This is the visible top half of a palm-sized toy quadcopter; it carries motors and electronics. 100,000 a year. Datum: centre of the rotor square, heights from the table, y forward.
- Motors: 7 mm cans, 7.8 to 24.3 mm high, 46 mm out on the diagonals. Each pulls up 0.21 N, twists 2.9 N·mm at stall and reaches about 80 °C.
- Board: 0.8 mm thick, underside at 17.1; holes at x ±8.4, y ±7.2 for 1.4 x 4 screws.
- Lower half: rim at 14; waist 36, arms 9, pods 14 wide, tips 55 out. It has 3.35 mm sockets, floors at 12, for 1.4 x 5 screws from below: at x ±13.9, y ±6, and 52.3 out on the diagonals.
- Guards: rest at 20.7, with a 2.9 x 1.0 recess and a 1.4 x 6 screw 6.7 inboard of each motor.
- Lamps: 3 mm, 29 out, at 14.2; four thin leads run along each arm.
- Rear: a 20 mm wide cell enters below 15; two 1.3 mm leads leave above it and get tugged.

The shell must grip four hot cans, locate the lower half and still look clean. I injection mould it in gloss ABS, which keeps its shape at 80 °C, with a 1.2 mm wall. Every feature draws along the motor axes, so the mould needs no slide.

Each collar has a 7.1 mm bore with four ribs that leave 6.8 mm. The can crushes the ribs, so the grip does not hang on the bore's tolerance. Slots part the collar's upper end into four fingers, one rib in each, and bare the can to the air. Beside each collar a post ends in a 2.7 mm spigot, which keeps the guard from turning.

Eight 3.1 mm bosses reach 2 mm below the seam into the lower half's sockets and so align the halves. Four more carry the board. In each arm a slotted clip holds the leads and a cradle seats the lamp. A comb with 1.0 mm slots pinches the power leads. Ribs start at 1.0 to 1.1 mm and, with their draft, meet the wall at 1.1 to 1.2 mm, as thick as the wall itself. A gloss face allows about 60% of the wall, 0.7 mm, so as drawn sink marks will show: the ribs must be thinned to 0.7 mm at the root before the mould is cut. The bosses need their 1.0 mm walls for the screws, so they exceed that limit too and will mark a gloss face: the mould's outer face must also get a fine matt texture instead of gloss, which hides what the bosses leave. The model below still has the thick ribs and lacks the matt texture.

The part in build123d (millimetres):

```python
"""Upper shell."""

import math
from bisect import bisect
from functools import cache
from build123d import *

MOTOR_PITCH = 65
ARM = MOTOR_PITCH / math.sqrt(2)
FRONT_RIGHT, FRONT_LEFT, REAR_LEFT, REAR_RIGHT = HEADINGS = (45, 135, 225, 315)
SEAM = 14  # where shell and frame meet
WALL = 1.2
DRAFT = 1  # degrees, on the guards' posts and the bosses' ends below the seam; SHELL_DRAFT is for the ribs and bosses inside
SHELL_RIB, SHELL_DRAFT = 1, 0.5
PLAY, CRUSH = 0.2, 0.2  # on a diameter, each twice the mouldings' tolerance: the room in a seat, and what its ribs give
OVERRUN = 0.5
WAIST, TIP, FAN = 12.8, 55.4, 38  # the sections fan out from the waist and lie square to the arm from u = FAN
RIM = ((WAIST, WAIST), (17.3, 9), (22, 6.6), (27, 5.1), (33, 4.3), (37, 4.7), (40.5, 6.1), (45, 7), (50, 5.6), (53.5, 3), (54.9, 1.3), (TIP, 0))
SHELL_SKIN = (
    ((0, 11.3), (6, 10.7), (12, 8.7), (18, 6.2), (24, 4.9), (31, 4.5), (38, 4.4), (46, 4.1), (52, 3.9), (54.5, 2.7), (TIP, 0)),  # u, height
    ((0, 2.2), (28, 2.5), (37, 3.2), (46, 6), (TIP, 3)),  # u, fullness: 2 is an ellipse
    ((0, 0.06), (TIP, 0.06)),  # u, lean of the flanks
)
MOTOR_D = 7
SCREW_D = 1.4
PILOT_D = 1.1
GUARD_SCREW_L, BODY_SCREW_L, BOARD_SCREW_L = 6, 5, 4
PILOT_EXTRA = 0.5
BOSS_D = 3.1
BOSS_Z = 12
WAIST_SCREWS, WAIST_PILOT_L = (13.9, 6), 6.9
TIP_SCREW = 6.35  # beyond each motor
COLLAR_D, COLLAR_BORE, COLLAR_Z, COLLAR_TOP = 9.4, MOTOR_D + 0.1, 15.7, 20.7
COLLAR_RIBS, COLLAR_RIB_D = 4, 1.2  # one inside each finger of the collar
COLLAR_SLOTS, COLLAR_SLOT_W, COLLAR_SLOT_Z = (50, 126, -126, -50), 2.9, 17.8
GUARD_SCREW, POST_D, POST_Z = 6.7, 4, COLLAR_Z  # inboard of each motor
POST_BLEND, COLLAR_BLEND, COLLAR_BLEND_Z = 1.2, 2, 18.7
SPIGOT_D, SPIGOT_H = 2.7, 0.8  # on each post: it clocks the guard, which the can centres
GUIDE_X, GUIDE_W = 13, 3.6  # a rib at each side leads the frame's rim in
MOUTH_W, LINTEL_Z = 21.5, 15.2
NOTCH_W, NOTCH_Z = 7.4, 17.9  # for the power leads
COMB_Y, COMB_Z, COMB_W, COMB_SLOT = -14.3, 15.2, 6.6, 1  # it pinches the power leads, so that a pull spares their solder
LAMP_U, LAMP_Z, LAMP_D = 29, 14.2, 3  # the lamps' distance out along the arm, height and diameter
LAMP_FLANGE = 1
CRADLE_T = 1.1  # of lamp cradle and lead clip
CRADLE_U = LAMP_U + LAMP_FLANGE + CRADLE_T / 2 + 0.05
CLIP_U, CLIP_Z, CLIP_SLOT = 23, 15, 1.1  # clip and cradle pinch the motor's leads under the arm's crest, clear of the seam
BOARD_T = 0.8
BOARD_Z = 17.1
BOARD_SCREWS = (8.4, 7.2)
POWER_PAD = 1.4
LUG_SEAT = 23.3
ON_FLOOR = (Align.CENTER, Align.CENTER, Align.MIN)


def arm(heading, u=0, z=0):
    """A place on one arm, with x pointing outward."""
    return Rot(Z=heading) * Pos(u, 0, z)


def arms(u=0, z=0):
    return [arm(heading, u, z) for heading in HEADINGS]


def corners(x, y, z):
    return [Pos(sx * x, sy * y, z) for sy in (1, -1) for sx in (1, -1)]


def ribbed_bore(bore, shaft, ribs, rib_d):
    """A bore with round ribs along it, which the shaft crushes."""
    with BuildSketch() as outline:
        Circle(bore / 2)
        with PolarLocations((shaft - CRUSH + rib_d) / 2, ribs):
            Circle(rib_d / 2, mode=Mode.SUBTRACT)
    return outline.sketch


def body_screws(z):
    return corners(*WAIST_SCREWS, z) + arms(ARM + TIP_SCREW, z)


@cache
def curve(points, start=(1, 0), end=(1, 0)):
    """A spline through the points, as close steps."""
    line = Edge.make_spline([Vector(p) for p in points], [Vector(start), Vector(end)])
    return [tuple(line @ (k / 600))[:2] for k in range(601)]


def value(line, x):
    k = min(max(bisect(line, (x,)), 1), len(line) - 1)
    (x0, y0), (x1, y1) = line[k - 1], line[k]
    return y0 + (y1 - y0) * min((x - x0) / (x1 - x0), 1)


@cache
def panel(shape):
    """An eighth of a skin: lofted through sections from an arm's crest down to the rim, tangent to its mirror images."""
    rim, crest = curve(RIM, (1, -1), (0, -1)), curve(shape[0], end=(0, -1))
    sections = []
    for i in range(44):
        foot = crest[round(600 * (1 - (1 - i / 44) ** 1.4))][0]
        edge = foot + WAIST * max(1 - foot / FAN, 0) ** 2
        half, fullness, lean = value(rim, edge), value(curve(shape[1]), foot), value(curve(shape[2]), foot)
        points = []
        for t in (math.sin(j * math.pi / 28) for j in range(15)):
            u, v = foot + (edge - foot) * t, half * t
            rise = (math.sqrt(max(1 - (u * t / edge) ** fullness, 0) + lean**2) - lean) / (math.hypot(1, lean) - lean)
            points.append((u, v, value(crest, (u**4 + v**4) ** 0.25) * rise))
        sections.append(points)
    return Face.make_surface_from_array_of_points(sections + [[(TIP, 0, 0)] * 15], tol=0.01, min_deg=3)


def inset_panel(face, inset):
    """The panel that lies so far inside, closed by a rounder nose."""
    base = -inset / 2
    sections = [[face.position_at(i / 60, j / 16) - face.normal_at(i / 60, j / 16) * inset for j in range(17)] for i in range(60)]
    sections = [[(p.X, p.Y * (j > 0), p.Z if j < 16 else base) for j, p in enumerate(s)] for s in sections if s[-1].X < TIP - inset - 1.6]
    sections[0] = [((u + v) / 2 * (v != 0),) * 2 + (z,) for u, v, z in sections[0]]
    nose = [[(u + (TIP - inset - 0.3 - u) * f, v * math.sqrt(1 - f) * (1 - f / 4), base + (z - base) * math.sqrt(1 - f)) for u, v, z in sections[-1]] for f in (0.35, 0.65, 0.85, 0.96, 1)]
    return Face.make_surface_from_array_of_points(sections + nose, tol=0.01, min_deg=3)


@cache
def skin(shape, inset=0):
    """The solid inside the shell's or the frame's skin, or inside a surface that lies inset from it."""
    face = inset_panel(panel(shape), inset) if inset else panel(shape)
    faces = [side.rotate(Axis.Z, heading) for heading in HEADINGS for side in (face, face.mirror(Plane.XZ))]
    base = Face(Wire([f.edges().filter_by(lambda e: e.length > 1).sort_by(Axis.Z)[0] for f in faces]))
    solid = Solid(Shell(faces + [base])).fix()
    return solid.moved(Pos(Z=SEAM - OVERRUN) if shape is SHELL_SKIN else Pos(Z=SEAM + OVERRUN) * Rot(X=180))


def drafted(d, height, draft=DRAFT):
    """Radii at the two ends of a boss or pin that grows from d, and its height."""
    return d / 2, d / 2 + height * math.tan(math.radians(draft)), height


def shell_fittings():
    """Bosses, lamp cradles, lead clips, guide ribs and the power leads' comb inside the shell."""
    mid_wall = skin(SHELL_SKIN, WALL / 2)
    with BuildPart() as fittings:
        for u, z in ((CLIP_U, CLIP_Z), (CRADLE_U, SEAM)):
            with BuildSketch(Plane.XY.offset(z)):
                with Locations(*arms(u)):
                    Rectangle(CRADLE_T, 14)
                    Rectangle(2 * CRADLE_T, CLIP_SLOT, mode=Mode.SUBTRACT)
            extrude(amount=4.5, taper=-SHELL_DRAFT)
        with Locations(*[place * Rot(X=45) for place in arms(CLIP_U, CLIP_Z)]):  # lead-in
            Box(2 * CRADLE_T, CLIP_SLOT + 0.1, CLIP_SLOT + 0.1, mode=Mode.SUBTRACT)
        with Locations(*arms(CRADLE_U, LAMP_Z)):  # seats of the 3 mm lamps
            Cylinder((LAMP_D + PLAY) / 2, 2 * CRADLE_T, rotation=(0, 90, 0), mode=Mode.SUBTRACT)
            Box(2 * CRADLE_T, LAMP_D + PLAY, 1, align=(Align.CENTER, Align.CENTER, Align.MAX), mode=Mode.SUBTRACT)
        with Locations(*corners(*BOARD_SCREWS, BOARD_Z + BOARD_T)):
            Cone(*drafted(BOSS_D, 8, SHELL_DRAFT), align=ON_FLOOR)
        with Locations(*body_screws(SEAM)):
            Cone(*drafted(BOSS_D + 0.1, 10, SHELL_DRAFT), align=ON_FLOOR)
        with BuildSketch(Plane.XY.offset(SEAM)):
            with Locations(*arms(ARM + TIP_SCREW + 0.4)):  # each tip's boss is joined to the nose, where no steel fits between them
                Rectangle(3, 10, align=(Align.MIN, Align.CENTER))
            with GridLocations(2 * GUIDE_X + 6, 0, 2, 1):
                Rectangle(6, SHELL_RIB + 0.05)
        extrude(amount=9, taper=-SHELL_DRAFT)
        with BuildSketch(Plane.XY.offset(COMB_Z)):
            with Locations((0, COMB_Y)):
                Rectangle(COMB_W, SHELL_RIB)
        extrude(amount=6, taper=-SHELL_DRAFT)
        with BuildSketch(Plane.XZ.offset(-COMB_Y)):
            with Locations((POWER_PAD, COMB_Z), (-POWER_PAD, COMB_Z)):
                SlotOverall(2 * (BOARD_Z + 0.1 - COMB_Z), COMB_SLOT, rotation=90)
                RegularPolygon(COMB_SLOT / 2 + 0.3, 4)
        extrude(amount=SHELL_RIB, both=True, mode=Mode.SUBTRACT)
        add(mid_wall, mode=Mode.INTERSECT)
    return fittings.part


def shell_openings():
    """The mouth of the cell's bay and the notch for the power leads, both open downward."""
    with BuildPart() as openings:
        with BuildSketch(Plane.XZ.offset(12)):
            with Locations((0, SEAM - 2)):
                for width, top in ((MOUTH_W, LINTEL_Z), (NOTCH_W, NOTCH_Z)):
                    RectangleRounded(width, 2 * (top - SEAM + 2), 0.6)
        extrude(amount=10)
    return openings.part


def guard_posts():
    """The posts for the guards' screws; each runs into its motor's collar."""
    with BuildPart() as posts:
        with BuildSketch(Plane.XY.offset(POST_Z)):
            with Locations(*arms(ARM - GUARD_SCREW + 2.5)):
                SlotCenterToCenter(5, POST_D)
        extrude(amount=COLLAR_TOP - POST_Z, taper=DRAFT)
    return posts.part


def collar_blend():
    """The hollow curve in which a collar runs out into its pod."""
    inner = COLLAR_D / 2 - 0.5
    with BuildPart() as blend:
        with BuildSketch(Plane.XZ):
            with BuildLine():
                flare = JernArc((COLLAR_D / 2 + 0.03, COLLAR_BLEND_Z), (0.1, -1), COLLAR_BLEND, 40)
                foot = flare @ 1 + (0.5, -0.8)
                Polyline(flare @ 1, foot, (inner, foot.Y), (inner, COLLAR_BLEND_Z), flare @ 0)
            make_face()
        revolve(axis=Axis.Z)
    return blend.part


outside, room = skin(SHELL_SKIN), skin(SHELL_SKIN, WALL)
posts, blend, fittings, openings = guard_posts(), collar_blend(), shell_fittings(), shell_openings()
seat = ribbed_bore(COLLAR_BORE, MOTOR_D, COLLAR_RIBS, COLLAR_RIB_D)
with BuildPart() as shell:
    add(outside)
    split(bisect_by=Plane.XY.offset(SEAM), keep=Keep.TOP)
    add(posts)
    fillet(shell.edges(Select.NEW).filter_by(GeomType.BSPLINE), POST_BLEND)
    with Locations(*[place * Rot(Z=20) for place in arms(ARM)]):
        add(blend)
    add(room, mode=Mode.SUBTRACT)
    add(posts)
    add(openings, mode=Mode.SUBTRACT)
    add(fittings)
    with Locations(*body_screws(BOSS_Z)):  # spigots
        Cone(*drafted(BOSS_D, SEAM - BOSS_Z), align=ON_FLOOR)
    chamfer(shell.edges().filter_by_position(Axis.Z, BOSS_Z - 0.01, BOSS_Z + 0.01), 0.3)
    with Locations(*[place * Rot(Z=20) for place in arms(ARM, COLLAR_Z)]):  # motor collars
        Cone(COLLAR_D / 2 + 0.1, COLLAR_D / 2, COLLAR_TOP - COLLAR_Z, align=ON_FLOOR)
    with Locations(*arms(ARM - GUARD_SCREW, COLLAR_TOP)):
        Cone(SPIGOT_D / 2, SPIGOT_D / 2 - 0.03, SPIGOT_H, align=ON_FLOOR)
    chamfer(shell.edges(Select.LAST).filter_by_position(Axis.Z, COLLAR_TOP + SPIGOT_H - 0.01, COLLAR_TOP + SPIGOT_H + 0.01), 0.2)
    with BuildSketch(Plane.XZ):  # the guide ribs' ends
        Polygon((GUIDE_X, SEAM), (GUIDE_X + 0.1, BOSS_Z), (GUIDE_X + GUIDE_W - 0.8, BOSS_Z), (GUIDE_X + GUIDE_W, SEAM), align=None)
        mirror(about=Plane.YZ)
    extrude(amount=SHELL_RIB / 2, both=True)
    with BuildSketch(Plane.XY.offset(COLLAR_Z)):  # seats of the 7 mm cans, with a lead-in
        with Locations(*arms(ARM)):
            add(seat)
    extrude(amount=COLLAR_TOP - COLLAR_Z, mode=Mode.SUBTRACT)
    with Locations(*arms(ARM, COLLAR_Z)):
        Cone(COLLAR_BORE / 2 + 0.25, (MOTOR_D - CRUSH) / 2 - 0.02, COLLAR_SLOT_Z - COLLAR_Z - 0.2, align=ON_FLOOR, mode=Mode.SUBTRACT)
    with Locations(*[place * Rot(Z=a) * Pos(X=MOTOR_D / 2 + 0.8) for place in arms(ARM, COLLAR_SLOT_Z) for a in COLLAR_SLOTS]):
        Box(2.6, COLLAR_SLOT_W, 4, align=ON_FLOOR, mode=Mode.SUBTRACT)
    for mouths, depth in (  # pilot holes
        (arms(ARM + TIP_SCREW, BOSS_Z), BODY_SCREW_L - WALL),
        (corners(*WAIST_SCREWS, BOSS_Z), WAIST_PILOT_L - PILOT_EXTRA),
        (corners(*BOARD_SCREWS, BOARD_Z + BOARD_T), BOARD_SCREW_L - BOARD_T),
        ([place * Rot(X=180) for place in arms(ARM - GUARD_SCREW, COLLAR_TOP + SPIGOT_H)], GUARD_SCREW_L - LUG_SEAT + COLLAR_TOP + SPIGOT_H),
    ):
        with Locations(*mouths):
            Cone(PILOT_D / 2 + 0.03, PILOT_D / 2 + 0.03 - depth / 70, depth + PILOT_EXTRA, align=ON_FLOOR, mode=Mode.SUBTRACT)
            Cone(SCREW_D / 2, PILOT_D / 2, 0.2, align=ON_FLOOR, mode=Mode.SUBTRACT)

result = shell.part
```
